This part ties two swivel castors into the chassis of a driverless tote carrier. There is one near each end, so we need 300 a year.

Datum: centre of its underside. Two 40 mm square steel tubes cross beneath, centred 95 mm fore and aft, with their tops at datum height. The chassis walls' inner faces stand 316 mm to each side. The castors sit below, 230 mm to each side; each top plate has four 9 mm holes, 80 mm across the vehicle by 60 mm along it.

On an uneven floor two castors may carry all that the drive wheels leave, 1,300 N each, up to 30 mm off the castor's centre. Two lifting eyes, 60 x 8 mm at the foot, stand on top over the outer tube, 215 mm to each side; the 250 kg vehicle hangs from four such eyes.

Cables rise from the pan below near the centre, and a hand must reach their grommets. Dry, indoors.

The castors need a flat seat that spans two tubes and two walls, so a flat laser-cut plate does it. I take 6 mm mild steel, which welds to all four neighbours.

It measures 632 x 230 mm. That fills the width between the walls and ends flush with the tubes' outer faces, so every edge has something to be welded to.

A 260 x 120 mm window in the middle lets the cables up and a hand down. Beside it, 186 mm of plate remains over each castor. Taken as a beam over the 150 mm between the tubes, with the load 30 mm off centre, that strip sees 1,300 x 105 / 150 x 45 = 40,950 N mm. Two of the castor's holes lie in that same line, which leaves (186 - 2 x 9) x 6² / 6 = 1,008 mm³, or 41 MPa. S235 carries that easily. The window's corners have 20 mm radii to avoid a sharp notch.

The eight 9 mm holes repeat the castors' pattern. The eyes need no holes; they stand on solid plate right over the tube.

The model, in CadQuery:

```python
"""Castor deck."""

import cadquery as cq

CLEAR = {3: 3.4, 4: 4.5, 5: 5.5, 6: 6.6, 8: 9, 10: 11}  # clearance holes by thread
WALL_X = 320
WALL_T = 4
INNER_W = 2 * (WALL_X - WALL_T)
CASTOR_X = 230
CASTOR_HOLES = (80, 60)
CASTOR_DECK_T, CASTOR_DECK_L, CASTOR_DECK_WINDOW = 6, 230, (260, 120)

window = (
    cq.Workplane("XY")
    .rect(*CASTOR_DECK_WINDOW)
    .extrude(CASTOR_DECK_T)
    .edges("|Z")
    .fillet(20)
)

deck = cq.Workplane("XY").rect(INNER_W, CASTOR_DECK_L).extrude(CASTOR_DECK_T).cut(window)

for x in (CASTOR_X, -CASTOR_X):
    holes = (
        cq.Workplane("XY", origin=(x, 0, 0))
        .rarray(*CASTOR_HOLES, 2, 2)
        .circle(CLEAR[8] / 2)
        .extrude(CASTOR_DECK_T)
    )
    deck = deck.cut(holes)

result = deck
```
